A spacecraft travels on a round wheeled base, and this part is half of the base's upright wall. It stands on a 6 mm floor disc of 1,230 mm radius, flush with its edge, and carries a flat rim whose underside is 276 mm above the floor. Two castor hangers are welded to its outside, 38° either side of the middle, each by two upright gussets that run from below the floor to 6 mm under the rim; each wheel pushes up with as much as 6.8 kN, up to 150 mm outside the wall. Ports are wanted 134 mm above the floor: 70 mm ones at -4°, 11° and 21° from the middle, and a 24 mm one at 3.5°, all counted anticlockwise as seen from above. It is used indoors and on trucks, and we need two a year.

The floor and rim fix the radius and the height, so the choices left are the sheet and how to form it. I take 6 mm aluminium 5052-H32, which welds to the floor without fuss and rolls easily: at this radius the outer skin stretches only 6 / (2 × 1,227) = 0.24 %.

A castor's offset load makes 6.8 × 0.15 = 1.0 kN m. The hangers' gussets spread it over the wall's 276 mm height, where it becomes a pull and a push of 3.7 kN, which the rim and the floor take in their own planes, so the wall needs no ribs. The four ports are cut by laser while the sheet is flat, then it is rolled to a half round. A half is already 3.85 m long when flat; a full ring would need twice that. It is painted with the welded base.

The model, in FreeCAD:

```python
"""Tub wall."""

import FreeCAD as App
import Part
from FreeCAD import Vector

TUB_R, TUB_Z, TUB_TOP, TUB_T = 1230, 280, 570, 6
RIM_T = 8
PORT_Z, TUB_PORTS = 420, ((-4, 70), (3.5, 24), (11, 70), (21, 70))  # angle, diameter


def section(rows):
    points = [Vector(r, 0, z) for r, z in rows]
    return Part.Face(Part.makePolygon(points + points[:1]))


def band(r0, r1, z0, z1):
    return section([(r0, z0), (r1, z0), (r1, z1), (r0, z1)])


part = band(TUB_R - TUB_T, TUB_R, 0, TUB_TOP - RIM_T - TUB_Z - TUB_T).revolve(
    Vector(0, 0, 0), Vector(0, 0, 1), 180
)
for angle, d in TUB_PORTS:
    port = Part.makeCylinder(
        d / 2,
        4 * TUB_T,
        Vector(0, TUB_R - 2 * TUB_T, PORT_Z - TUB_Z - TUB_T),
        Vector(0, 1, 0),
    )
    port.rotate(Vector(0, 0, 0), Vector(0, 0, 1), angle)
    part = part.cut(port)

result = part
Part.show(result)
```
